Power leads pass through a 34 mm bore in the floor of an aluminium fork, and flex there as the joint tilts by up to 30° to any side. The bore's edge is plain and would wear their insulation. Design a lining for it: eight per aircraft, 24 a year.

Datum: the inner face of the fork's floor. The bore runs 4.5 mm deep from there and then opens into a wider recess. A spigot of the neighbouring part ends 0.4 mm beyond that step, so nothing may stick out of the bore.

The bundle is two silicone leads of 13 mm twisted about each other, 26 mm over both, with thinner signal cables in the grooves between them. It sits inside a weather bellows.

Soft silicone insulation wants something softer than metal to lean on, so the lining is EPDM rubber, glued into the bore.

As a plain ring it can be laser-cut from 4 mm sheet, with no mould for 24 pieces a year. The sheet's thickness is the ring's length. Set flush with the floor's inner face, it covers the edge that the leads lean on and ends 0.5 mm short of the recess, so the spigot can't push it out.

The outside is 33.9 mm, which leaves a thin film of adhesive in the 34 mm bore. A wall of 1.75 mm gives a 30.4 mm opening. The twisted pair then has 2.2 mm of room all round when the joint is level, and touches rubber when it leans.

CAD program (CadQuery, mm):

```python
"""Cable bush."""

import cadquery as cq

CABLE_BORE = 34
BUSH_WALL = 1.75
BUSH_T = 4

d = CABLE_BORE - 0.1
wall = BUSH_WALL
length = BUSH_T

result = cq.Workplane("XY").circle(d / 2).circle(d / 2 - wall).extrude(length)
```
